- The two front feet of a drone that weighs 8.4 kg with its payload and lands vertically; a separate tail leg is the third point.
- It bolts up against two flat seats on the belly, each 10 mm wide and 30 mm long fore and aft, with M5 screws 25.5 mm either side of the centre line.
- The ground is 169 mm below the seats. Rubber pads of 1.5 mm go under the feet.
- Feet at least 300 mm apart for stability, and no more than 450 mm over all.
- Worst landing: 250 N upward on one foot alone, without lasting bend. It should give, to spare the fuselage.
- Rough, wet ground; light weight matters.
- 200 a year.

One strip for both legs needs no joint at the most loaded place. It is laser cut from 4 mm plate and bent, with its feet 322 mm apart.

The worst section is at the screw hole: 250 N x 0.135 m = 33.8 N m on (34 - 5.5) x 4²/6 = 76 mm³, or 444 MPa. 7075-T6 yields near 500 MPa. 6061-T6, near 275, would stay bent.

The moment falls toward the foot, so the strip narrows from 34 to 18 mm. The outer leg then bends too, instead of leaving all the spring to the root.

This alloy cracks in tight bends, so the shoulders and ankles have an inner radius of 24 mm, six times the thickness. Between them the leg follows a long arc of 596 mm radius. The last stretch stands upright, so the foot meets the ground end on.

The model, in CadQuery:

```python
"""Landing bow, drawn upside down: the face that meets the seats lies at z = 0, and the feet point toward +z."""

import math
import cadquery as cq

GEAR_SCREW_X = 25.5
BOW_W = 34
BOW_FOOT = 18
BOW_T = 4
BOW_PATH = [(43.2, 45, 24), (6.7, 13, 596), (11.7, 32, 24), (23.3, 0, 0)]  # straight, then bend and its inner radius


def bow_side(face):
    """The corners and the arcs' middles along one leg of the bow, on its outer (0) or inner (BOW_T) face."""
    x, z, turn, points = 0, 0, 0, []
    for straight, angle, inner in BOW_PATH:
        x, z = x + straight * math.cos(turn), z + straight * math.sin(turn)
        r = inner + BOW_T
        cx, cz = x - r * math.sin(turn), z + r * math.cos(turn)
        turns = [turn + math.radians(angle) * k / 2 for k in range(3 if angle else 1)]
        points += [(cx + (r - face) * math.sin(t), cz - (r - face) * math.cos(t)) for t in turns]
        turn = turns[-1]
        x, z = cx + r * math.sin(turn), cz - r * math.cos(turn)
    return points


def bow_width(z):
    return BOW_W + (BOW_FOOT - BOW_W) * max(z - BOW_T, 0) / (bow_side(0)[-1][1] - BOW_T)


foot = bow_side(0)[-1][1] + 1
outer = bow_side(0)
back = bow_side(BOW_T)[::-1]

# one leg: out along the outer face, back along the inner one
leg = cq.Workplane("XZ").moveTo(0, 0)
for start, middle, end in zip(outer[0::3], outer[1::3], outer[2::3]):
    leg = leg.lineTo(*start).threePointArc(middle, end)
leg = leg.lineTo(*outer[-1]).lineTo(*back[0])
for start, middle, end in zip(back[1::3], back[2::3], back[3::3]):
    leg = leg.lineTo(*start).threePointArc(middle, end)
leg = leg.lineTo(0, BOW_T).close().extrude(BOW_W / 2, both=True)

bow = leg.mirror("YZ", union=True)

# the legs narrow toward the feet
for s in (1, -1):
    bow = bow.cut(
        cq.Workplane("YZ")
        .polyline([
            (s * BOW_W / 2, BOW_T),
            (s * BOW_W, BOW_T),
            (s * BOW_W, foot),
            (s * bow_width(foot) / 2, foot),
        ])
        .close()
        .extrude(200, both=True)
    )

# screw holes
bow = bow.cut(
    cq.Workplane("XY")
    .rarray(2 * GEAR_SCREW_X, 1, 2, 1)
    .circle(2.75)
    .extrude(1.5 * BOW_T, both=True)
)

result = bow
```
